- A soft armrest slung between the tops of two chair legs, which it also ties together.
- Datum: top centre of the front leg, measured along and square to that leg. The rear leg's top is 517 mm rearward and 48 mm higher.
- Both tops are 41 mm square, rounded to 14 mm fore and aft.
- Front leg: two 3.5 mm wood screws with cup washers, 11 mm across and 3 mm high, in the front face, 28 mm below the top and 18 mm apart. They should be hidden from view and touch.
- Rear leg: two 3.5 mm pan-head screws, heads 6.6 mm across and standing 3 mm clear of the leg, in the rear face, 66 mm below that top and 18 mm apart. This end must come off by hand and stay on in use.
- Load: 250 N down at mid-span, which gives a pull of about 400 N.
- Sun, dew, sweat.
- Two per chair, 6,000 a year.

Cotton webbing, 38 x 1.5 mm, nearly fills the 41 mm leg tops and comes off the roll at its finished width. It is punched, cut to length, folded and stitched.

In front the end is turned under. The screws and cup washers hold the inner layer, and the strap comes back up over them and covers the metal. The two 4 mm holes leave 45 mm² of webbing, so 400 N makes about 9 MPa.

The rear end has to bear hooking and unhooking, so it is doubled over 57 mm, one and a half widths, and sewn to itself. Two buttonholes pass through both layers. Each is 4 mm wide and 10 mm long overall: the cloth stretches over a 6.6 mm head and then closes behind it. The slots run along the strap, so its pull draws the end of each slot against the screw.

CAD program (CadQuery, mm):

```python
"""Arm strap."""

from math import asin, atan2, cos, dist, radians, sin, tan
import cadquery as cq

side_length = 580
tip_proud = 10.5
leg = 41
leg_lean = 2  # degrees to the rear
top_r = 14
front_high, rear_high = 515, 545
socket_tilt = 3.5  # the side rail against the square of the leg
lie = 0.05  # between two layers of cloth
arm_w, arm_t = 38, 1.5
arm_sag, arm_sag_r = 5, 3000
front_arm_drop, rear_arm_drop = 28, 66  # from the leg's top to the screws
cup_d = 11
cup_high = 3
screw_hole, screw_pitch = 4, 18
arm_tuck = 14
buttonhole, buttonhole_below = 6, 12  # between the centres of its ends; the doubled strap under the screws
arm_lap = 45  # above the screws
tip_reach = leg / 2 + tip_proud
side_span = side_length - 2 * tip_reach
leg_gap = side_span * cos(radians(socket_tilt))
rear_rise = leg_gap * tan(radians(leg_lean))


def runs(pegs):
    """The straights from peg to peg, each as its start, end and way."""
    found = []
    for (x0, y0, r0), (x1, y1, r1) in zip(pegs, pegs[1:]):
        angle = atan2(y1 - y0, x1 - x0) - asin((r1 - r0) / dist((x0, y0), (x1, y1)))
        right = cq.Vector(sin(angle), -cos(angle))
        found.append((cq.Vector(x0, y0) + right * r0, cq.Vector(x1, y1) + right * r1, cq.Vector(cos(angle), sin(angle))))
    return found


def beside(pegs, left):
    return [(x, y, r - left) for x, y, r in pegs]


def mirrored(pegs):
    return [(-x, y, r) for x, y, r in reversed(pegs)]


def spot(run, s):
    """The place s along a run (from its end if negative), with x along it and the normal to its right."""
    start, end, way = run
    return cq.Plane((start if s >= 0 else end) + way * s, way, way.cross(cq.Vector(0, 0, 1)))


def peg_under(run, s, depth, r=0):
    """A peg whose centre lies depth to the right of a run."""
    x, y, _ = spot(run, s).toWorldCoords((0, 0, depth)).toTuple()
    return x, y, r


def section(pegs, t):
    left, right = runs(beside(pegs, t / 2)), runs(beside(pegs, -t / 2))
    start, end, _ = left[0]
    outline = cq.Workplane("XY").moveTo(start.x, start.y).lineTo(end.x, end.y)
    for start, end, _ in left[1:]:
        outline = outline.tangentArcPoint(start, relative=False).lineTo(end.x, end.y)
    start, end, _ = right[-1]
    outline = outline.lineTo(end.x, end.y).lineTo(start.x, start.y)
    for start, end, _ in reversed(right[:-1]):
        outline = outline.tangentArcPoint(end, relative=False).lineTo(start.x, start.y)
    return outline.close()


arm_x, arm_turn = -leg / 2 - arm_t / 2, (cup_high + arm_t) / 2
arm_corner, arm_fold = (top_r - leg / 2, -top_r, -top_r - arm_t / 2), 1.5 * arm_t
lap_x, arm_end = arm_x - arm_t - lie, -rear_arm_drop - buttonhole_below
arm_front = [(arm_x, arm_tuck / 2 - front_arm_drop, 0),
             *[(arm_x - arm_turn, y - front_arm_drop, -arm_turn) for y in (-arm_tuck / 2, cup_d / 2)], arm_corner]
arm_hook = [(lap_x, arm_lap - rear_arm_drop, 0), (lap_x - arm_fold, arm_end + 3 * arm_fold, -arm_fold), (arm_x - arm_fold, arm_end, arm_fold), arm_corner]
arm_rise = rear_rise + rear_high - front_high
arm_rear = [(x + leg_gap, y + arm_rise, r) for x, y, r in [arm_corner, *mirrored(arm_hook)]]
arm_chord, = runs([arm_front[-1], arm_rear[0]])
arm_dip = peg_under(arm_chord, leg_gap / 2, arm_sag - arm_sag_r, arm_sag_r)
arm_strap = [*arm_front, arm_dip, *arm_rear]
holes = [(run, s, way * screw_pitch / 2, screw_hole, slot) for way in (-1, 1) for run, s, slot in
         ((0, arm_tuck / 2, 0), (-3, -buttonhole_below - buttonhole / 2, buttonhole), (-1, buttonhole / 2 - arm_lap, buttonhole))]

straights = runs(arm_strap)
piece = section(arm_strap, arm_t).extrude(arm_w / 2, both=True)
for run, s, z, d, slot in holes:
    hole = cq.Workplane(spot(straights[run], s)).moveTo(0, z)
    if slot:
        hole = hole.slot2D(slot + d, d)
    else:
        hole = hole.circle(d / 2)
    piece = piece.cut(hole.extrude((arm_t + lie) / 2, both=True))

result = piece
```
